This part takes the motion of three planets and drives the next planetary stage. Datum: its face toward its own planets, forward positive.
- Own planets: 2 mm bore, 1.7 mm wide, three on a 5.8 mm radius, lying from −1.8 to −0.1 mm.
- Next planets: 12 teeth, module 0.4, 20 degrees, shift 0.35, same radius, from 0.9 to 2.6 mm. With the fixed 41-tooth ring, that stage must reduce by 57/16.
- Ring: 16 mm inside its tooth tips.
- Centring from behind: a 1.3 mm pin that enters by 0.8 mm.
- Centring ahead: the next part has a 1.5 mm hole, at least 1.2 mm deep, that starts at 2.7 mm.
- Torque: 55 mN m for ten seconds; speed about 500 rpm.
- Two in each gearhead, 400,000 a year. Greased.

A reduction of 57/16 with a 41-tooth ring needs a sun of 16 teeth. Moulding the sun in one piece with the disc and pins, in glass-filled nylon, saves a press fit that would have to pass the torque.

The disc is 14.8 mm across, 0.6 mm clear of the ring's teeth, and 0.8 mm thick, so the next planets keep 0.1 mm of float.

Each planet pin is 1.8 mm across and carries 55/(3 × 5.8) = 3.2 N. With the planet at most 1.05 mm out, bending at the foot is about 6 MPa. A 0.15 mm fillet strengthens that corner.

The sun's teeth fill the width of the next planets, and are chamfered at the front, which enters between those.

The carrier floats on its planets and is only loosely centred. A 1.5 mm blind hole, 1.6 mm deep, takes the pin behind, and a 1.3 mm pin runs forward to 3.5 mm, which puts 0.8 mm of it into the next part.

CAD program (build123d, mm):

```python
"""Carrier. It carries the next stage's sun, and a pin that centres the next carrier."""

from math import acos, cos, degrees, pi, radians, sin, tan
from build123d import *

LEAD_IN, ROOT = 0.2, 0.15  # chamfer at a mouth, fillet in a moulded corner
MODULE, PRESSURE_ANGLE, BACKLASH = 0.4, 20, 0.03
SUN_TEETH, PLANET_TEETH, RING_TEETH = 16, 12, 41
SUN_SHIFT = 0.2
TOOTH_ROOT = 0.15  # fillet at the teeth's roots on suns and planets
PLANETS = 3
ORBIT = MODULE * (RING_TEETH - PLANET_TEETH) / 2
FACE, FLOAT = 1.7, 0.1
PLANET_PIN = 1.8
CARRIER_D, CARRIER_T = 14.8, 0.8
CENTRE_HOLE, CENTRE_PIN = 1.5, 1.3
TOOTH_LEAD_IN = (0.45, 0.2)  # down the tooth and along it, on each end that slides into mesh
STAGE_LENGTH = FACE + CARRIER_T + 2 * FLOAT
ON_BASE = (Align.CENTER, Align.CENTER, Align.MIN)


def polar(radius, angle):
    return radius * cos(radians(angle)), radius * sin(radians(angle))


def teeth_outline(module, teeth, shift, root, tip, thinning, first=0, rounding=0):
    """Involute teeth between two radii; the first one points along the angle given."""
    alpha = radians(PRESSURE_ANGLE)
    base = module * teeth / 2 * cos(alpha)
    thickness = module * (pi / 2 + 2 * shift * tan(alpha)) - thinning

    def half(radius):
        roll = acos(min(base / radius, 1))
        return degrees(thickness / (module * teeth) + tan(alpha) - alpha - tan(roll) + roll)

    start, pitch = max(base, root), 360 / teeth
    flank = (start, (start + tip) / 2, tip)
    with BuildSketch() as outline:
        with BuildLine():
            for k in range(teeth):
                at = first + k * pitch
                for side in (-1, 1):
                    ThreePointArc(*[polar(r, at + side * half(r)) for r in flank])
                    if start > root:
                        Line(polar(root, at + side * half(start)), polar(start, at + side * half(start)))
                ThreePointArc(*[polar(tip, at + side * half(tip)) for side in (-1, 0, 1)])
                ThreePointArc(*[polar(root, at + a) for a in (half(start), pitch / 2, pitch - half(start))])
        make_face()
        if rounding:
            fillet([p for p in outline.vertices() if abs(Vector(p).length - root) < 0.001], rounding)
    return outline.sketch


def spur(module, teeth, shift=0, addendum=1, dedendum=1.25, first=0, rounding=0):
    radius = module * (teeth / 2 + shift)
    return teeth_outline(module, teeth, shift, radius - dedendum * module, radius + addendum * module, BACKLASH, first, rounding)


def turned(*corners):
    """A half section, as (radius, z)."""
    with BuildSketch(Plane.XZ) as section:
        with BuildLine():
            Polyline(*corners, close=True)
        make_face()
    return section.sketch


def rims(part, diameter):
    """The round edges of one diameter, from -Z to +Z."""
    return part.edges().filter_by(GeomType.CIRCLE).filter_by(lambda e: abs(e.radius - diameter / 2) < 0.001).sort_by(Axis.Z)


def gear_blank(outline, both_ends, face=FACE):
    """Teeth of one face width, chamfered on the front end or on both."""
    tip, (down, along) = max(Vector(p).length for p in outline.vertices()), TOOTH_LEAD_IN
    front = turned((tip - down, face), (tip + down, face), (tip + down, face - 2 * along))
    rear = turned((tip - down, 0), (tip + down, 0), (tip + down, 2 * along))
    with BuildPart() as blank:
        extrude(outline, amount=face)
        for corner in (front, rear) if both_ends else (front,):
            revolve(corner, Axis.Z, mode=Mode.SUBTRACT)
    return blank.part


def sun_outline():
    return spur(MODULE, SUN_TEETH, SUN_SHIFT, first=180 / SUN_TEETH, rounding=TOOTH_ROOT)


def carrier_disc(thickness, pin):
    """Z = 0 is the face toward its own planets."""
    with BuildPart() as disc:
        with PolarLocations(ORBIT, PLANETS):
            Cylinder(pin / 2, FACE, align=(Align.CENTER, Align.CENTER, Align.MAX))
        chamfer(disc.edges().group_by(Axis.Z)[0], LEAD_IN)
        Cylinder(CARRIER_D / 2, thickness, align=ON_BASE)
        fillet(rims(disc, pin)[-PLANETS:], ROOT)
    return disc.part


disc, outline = carrier_disc(CARRIER_T, PLANET_PIN), sun_outline()
teeth = gear_blank(outline, both_ends=False)
with BuildPart() as carrier:
    add(disc)
    extrude(outline.moved(Location((0, 0, CARRIER_T))), amount=FLOAT)
    with Locations((0, 0, CARRIER_T + FLOAT)):
        add(teeth)
    Cylinder(CENTRE_PIN / 2, STAGE_LENGTH + CARRIER_T, align=ON_BASE)
    chamfer(carrier.edges().sort_by(Axis.Z)[-1], LEAD_IN / 2)
    Cylinder(CENTRE_HOLE / 2, 2 * CARRIER_T, align=ON_BASE, mode=Mode.SUBTRACT)

result = carrier.part
```
